Minute hand for an open-faced pocket watch with a white enamel dial. Heights are above the dial's face.

- Carrier: a steel pipe 1.41 mm in diameter on the dial's axis, ending 1.85 mm high. It is bored 0.7 mm, and is itself only a push fit of 15 to 60 N on its arbor. The hand must hold by friction and come off for service.
- Below: the hour hand, with its front at 0.9 mm.
- Above: a domed glass, its inside 2.85 mm high at the centre and 1.73 mm at a radius of 17.5.
- Minute marks: from 17.4 to 18.3 mm radius.
- It should read at a glance against white, and hide little of the dial.
- Make 300 a year.

The glass is lowest where the hand is longest, and that decides the shape. The blade lies at the dial end of the boss, and the boss rises toward the glass. With a 0.6 mm boss flush with the pipe's end, the blade runs from 1.25 to 1.45 mm high: 0.35 above the hour hand and 0.28 under the glass at the tip. Turned the other way up, the blade would touch the glass.

The hand is milled from tool steel in one piece with its boss, and blackened to stand out on white. It is 17.5 mm long, so the tip just reaches the minute marks. The blade is 0.2 mm thick, widens from 0.5 to 0.6 mm at seven tenths of its length, and then narrows to 0.16 for reading.

The 2.4 mm boss grips the pipe only over the 0.2 mm nearest the glass, where it is bored 1.408 mm. The other 0.4 mm is bored 1.42 and slides on freely. Steel on steel, 0.002 tight gives about 80 MPa and holds with 7 to 10 N, less than the 15 N at which the loosest pipe leaves its arbor, so the hand comes off first. That still grips with some 5 N mm, and the hand's own weight asks for under 0.01. A micron tighter would take 10 to 16 N, so after blackening each hand is lapped to its own pipe until it pulls off at 7 to 10 N. Over the whole 0.6 mm the same fit would take 20 to 30 N, and the pipe could still come off first. A plain 1.4 mm bore would be 0.01 tight, at about 400 MPa. That stretches a soft boss past its yield and still leaves some 50 to 90 N to pull, so the pipe might slide off its arbor first and push on the dial.

The model, in FreeCAD:

```python
"""Minute hand. z = 0 is the blade's dial side, 1.25 mm above the dial's face; +z is toward the glass."""

import FreeCAD as App
import Part
from FreeCAD import Vector

HAND_BORE = 1.408  # 0.002 tight; each hand is lapped to its own pipe
HAND_MOUTH = 1.42  # slides freely on the pipe
HAND_GRIP = 0.2  # the length that grips, nearest the glass
HAND_T = 0.2
HAND_PIPE = 0.6
MINUTE_BOSS = 2.4

length = 17.5
width = 0.6
boss = MINUTE_BOSS
bore = HAND_BORE
tail = 0

outline = Part.makePolygon([
    Vector(-tail, -0.25, 0),
    Vector(0.7 * length, -width / 2, 0),
    Vector(length, -0.08, 0),
    Vector(length, 0.08, 0),
    Vector(0.7 * length, width / 2, 0),
    Vector(-tail, 0.25, 0),
    Vector(-tail, -0.25, 0),
])
hand = Part.Face(outline).extrude(Vector(0, 0, HAND_T))
pipe = Part.makeCylinder(boss / 2, HAND_PIPE)
hole = Part.makeCylinder(bore / 2, HAND_PIPE)
mouth = Part.makeCylinder(HAND_MOUTH / 2, HAND_PIPE - HAND_GRIP)

result = hand.fuse(pipe).cut(hole).cut(mouth).removeSplitter()
Part.show(result)
```
